In a Schuko outlet, this part connects the plug's two earth strips, whose outer faces are 32 mm apart, to an earth bar behind the outlet. Measured forward from the outlet's rear face, where the part lies between two pairs of guides 4.9 mm apart, the outlet's front is at 19.1; slots 6 wide, from 14 to 21 mm out from the centre, let the part reach into the well, and it must touch the strips by the time the plug is 8 mm in, because the pins make at 9.2. The 5.3 mm wide bar crosses behind it at 45 degrees; every plug flexes it, in dry air, for the life of the strip, it should press each strip with several newtons yet add little to the pull of a plug, and 400,000 are needed a year.

Both strips need the same pressure, so I bend one strip of metal to a symmetric U and weld its base to the bar. It must spring, conduct and weld, which points to spring-hard phosphor bronze, formed in a progressive die.

The strip is 0.8 thick and 4.5 wide, which leaves 0.2 to each guide. Its noses stand 29 mm apart, so a plug pushes each out by 1.5 mm. The long base bends along with the legs and keeps the spring soft. I estimate 9 N a side, to be tested.

The noses lie 12.6 mm ahead of the outlet's rear face, or 6.5 below the front, in time before the pins. The tips lean outward to lead the plug in. A 0.8 slit parts each nose in two, so each strip has two points of contact. Inside radii are 1.6, twice the thickness, to spare the hard strip when it is bent.

CAD program (OpenSCAD, mm):

```openscad
/*
Earth spring; z runs forward from the back of its base, 0.8 behind the outlet's rear face.
*/

$fn = 96;

SIDE = 44;
MID = SIDE / 2;
SPRING_T = 0.8;
SPRING_R = 1.6;
SPRING_W = 4.5;
SPRING_LEGS = [[18.3, 90], [8.2, 40], [6.6, -90], [5, 0]]; // [length, bend]; noses 29 apart: 9 N on a plug's strips of 32
SPLIT_W = 0.8; // a slit parts each nose in two, from this height
SPLIT_Z = 7.5;

function along(a) = [cos(a), sin(a)];
function left(a) = [-sin(a), cos(a)];

// Heading of leg i, and the sharp corner where it starts
function heading(legs, i) = i == 0 ? 0 : heading(legs, i - 1) + legs[i - 1][1];
function corner(legs, t, i) =
    i == 0 ? [0, t / 2]
           : corner(legs, t, i - 1) + legs[i - 1][0] * along(heading(legs, i - 1));

// Points of the bend at corner p, for a line shifted by s to the left of the strip's middle
function bend_points(p, h, bend, r, s) =
    let (
        turn = sign(bend),
        centre = p - r * tan(abs(bend) / 2) * along(h) + turn * r * left(h),
        steps = ceil(abs(bend) * $fn / 360)
    )
    [for (k = [0 : steps]) centre + (s - turn * r) * left(h + bend * k / steps)];

// One face of the strip, from the middle of the base to the tip
function strip_edge(legs, t, r, s) =
    let (n = len(legs))
    concat(
        [[0, t / 2 + s]],
        [for (i = [1 : n - 1])
            each bend_points(corner(legs, t, i), heading(legs, i - 1), legs[i - 1][1], r, s)],
        [corner(legs, t, n) + s * left(heading(legs, n - 1))]
    );

function reversed(v) = [for (i = [len(v) - 1 : -1 : 0]) v[i]];

// A strip bent to a symmetric U; its base lies on z = 0.
module u_spring(legs, t, width, radius) {
    r = radius + t / 2;
    rotate([90, 0, 0])
        linear_extrude(height = width, center = true)
            for (m = [0, 1])
                mirror([m, 0])
                    polygon(concat(
                        strip_edge(legs, t, r, -t / 2),
                        reversed(strip_edge(legs, t, r, t / 2))
                    ));
}

module slit() {
    translate([-SIDE / 2, -SPLIT_W / 2, SPLIT_Z])
        cube([SIDE, SPLIT_W, MID]);
}

module spring() {
    difference() {
        u_spring(SPRING_LEGS, SPRING_T, SPRING_W, SPRING_R);
        slit();
    }
}

spring();
```
